We need the tongue and back of the mouth for a toy dog, in a colour of its own. It also holds the sensor that feels a magnetic toy bone held up to the mouth.

The muzzle is grey ABS, open behind. Datum: the middle of the lower lip, on the flat seat round the mouth's rear edge. The opening is 29 mm wide at 12 mm above the datum and curves down to the lip; the seat round it is 1.5 mm wide. Two pegs of 2 mm stand 2 mm back from the seat, 13 mm left and right and 3.5 mm up. The snout above the mouth ends 17 mm ahead.

The sensor is a glass reed switch, 2.2 × 14 mm, with a 0.5 mm lead at each end. It lies fore and aft, 4 mm above the datum, its front end at least 1.5 mm ahead of the seat. Both leads leave backward. A child may push the bone at the tongue with 50 N. Quantity: 100,000 a year.

One ABS moulding closes the mouth and carries the switch. ABS lets it be solvent-cemented to the ABS muzzle, and its own colour needs no paint.

A plate 1.3 mm thick lies on the seat from behind and overlaps the opening by 1.8 mm. The lower lip's seat is about 41 mm long and 1.5 mm wide, so a 50 N push puts about 0.8 MPa on the bond. Two ears with 2.15 mm holes fit over the pegs and place the plate while the cement sets.

The tongue stands about 7.5 mm out of the plate and is some 17 mm wide. A 2.3 mm bore runs into it from behind and takes the reed switch's front end 1.8 mm past the seat, toward the bone. A flat slot goes deeper and to both sides, which gives the front lead room to bend back. It also thins the thickest part of the moulding. A short collar behind the plate supports the glass. All the coring opens backward, so the mould needs no slide.

The model, in CadQuery:

```python
"""Tongue. The nose points to -X and Z is up; the brief's datum, the middle of the lower lip on the seat, lies at (-49.5, 0, 62)."""

from math import cos, pi, sin
import cadquery as cq

DRAFT = 0.6  # degrees, on the reed switch's socket and the slot for its lead
GAP = 0.15  # between mouldings that lie side by side
CEMENT = 0.05  # bond line
MOUTH = [(14.5, 74), (12, 67.5), (7, 63.3), (0, 62)]  # the lower lip, from its corner
PALATE_X, PALATE_T, PALATE_PEGS = -49.5, 1.3, (13, 65.5, 2)  # the tongue's plate; y, z and diameter of its pegs
TONGUE_ROWS = [(48, 62.8, 69, 8.6, 0.2, 2.3), (51, 63, 68.8, 8.4, 0.2, 2.3), (55, 63.2, 68.4, 7.8, 0.2, 2.3), (57, 64, 67.5, 5, 0.1, 2.1), (57, 65.3, 66.3, 1, 0, 2)]
REED_AT, REED_SIZE = (-44.3, 0, 66), (2.2, 14)  # it lies along the tongue, in line with a bone that is pointed at the mouth


def blend(rows, t):
    """The row at t (0 to 1) on the smooth curve that the rows guide: a clamped cubic B-spline."""
    n = len(rows)
    knots = [0] * 3 + [k / (n - 3) for k in range(n - 2)] + [1] * 3
    k = max(min(int(t * (n - 3)), n - 4), 0)
    near = [list(row) for row in rows[k:k + 4]]
    for level in (1, 2, 3):
        for j in range(3, level - 1, -1):
            a = (t - knots[k + j]) / (knots[k + j + 4 - level] - knots[k + j])
            near[j] = [p + (q - p) * a for p, q in zip(near[j - 1], near[j])]
    return near[3]


def forward(row, angle):
    """The point at the angle on a skin round -X. Row: -x, low z, high z, half width, egg (wider at the top), fullness (2 is an ellipse)."""
    x, z0, z1, half, egg, n = row
    c, s = cos(angle), sin(angle)
    out = (abs(c) ** n + abs(s) ** n) ** (-1 / n)
    return cq.Vector(-x, half * s * out * (1 + egg * c * out), (z0 + z1) / 2 + (z1 - z0) / 2 * c * out)


def sculpt(rows, rings=20, spokes=28, start=1.6):
    """The solid inside a skin, lofted through rings and closed flat at both ends."""
    angles = [start + 2 * pi * k / spokes for k in range(spokes)]
    wires = []
    for i in range(rings + 1):
        t = i / rings - sin(2 * pi * i / rings) * 0.125  # closer at the ends
        row = blend(rows, t)
        ring = [forward(row, a) for a in angles]
        edge = cq.Edge.makeSpline(ring, periodic=True, parameters=[*angles, start + 2 * pi])
        wires.append(cq.Wire.assembleEdges([edge]))
    return cq.Workplane(obj=cq.Solid.makeLoft(wires))


def skin_offset(points, gap):
    """The points of a line, moved by gap to its left."""
    ways = [(cq.Vector(*b) - cq.Vector(*a)).normalized() for a, b in zip([points[0], *points], [*points[1:], points[-1]])]
    return [(p[0] - gap * w.y, p[1] + gap * w.x) for p, w in zip(points, ways)]


def frontal(x):
    """The front view at x: sketch in (y, z); its normal points back, +X."""
    return cq.Workplane("YZ", origin=(x, 0, 0))


REED_FRONT = REED_AT[0] - REED_SIZE[1] / 2


def tongue_coring():
    """From behind: the reed switch's bore, and a slot for its front lead, which is bent back."""
    start, z = PALATE_X + 6, REED_AT[2]
    return (
        cq.Workplane(cq.Plane(origin=(start, 0, z), xDir=(0, 1, 0), normal=(-1, 0, 0)))
        .slot2D(9 + 1.7, 1.7)
        .extrude(start - REED_FRONT + 3.3, taper=DRAFT)
        .moveTo(0, 0)
        .circle(REED_SIZE[0] / 2 + CEMENT)
        .extrude(start - REED_FRONT)
    )


lip = skin_offset([*MOUTH, *[(-y, z) for y, z in MOUTH[-2::-1]]], 1.8)
top = MOUTH[0][1] + 1
pegs = [(s * PALATE_PEGS[0], PALATE_PEGS[1]) for s in (-1, 1)]

plate = (
    frontal(PALATE_X + CEMENT)
    .moveTo(*lip[0])
    .spline(lip[1:], includeCurrent=True)
    .lineTo(lip[-1][0], top)
    .lineTo(lip[0][0], top)
    .close()
    .extrude(PALATE_T)
    .pushPoints(pegs)
    .circle(PALATE_PEGS[2] / 2 + 1.1)
    .extrude(PALATE_T)
)

skin = sculpt(TONGUE_ROWS, 12, 24).intersect(frontal(PALATE_X + 0.6).rect(200, 200).extrude(-50))

# the reed switch's socket
socket = frontal(PALATE_X + 1).center(0, REED_AT[2]).slot2D(9 + 4.6, 4.6).extrude(4.5, taper=DRAFT)

peg_holes = frontal(PALATE_X - 1).pushPoints(pegs).circle((PALATE_PEGS[2] + GAP) / 2).extrude(4)

result = plate.union(skin).union(socket).cut(tongue_coring()).cut(peg_holes)
```
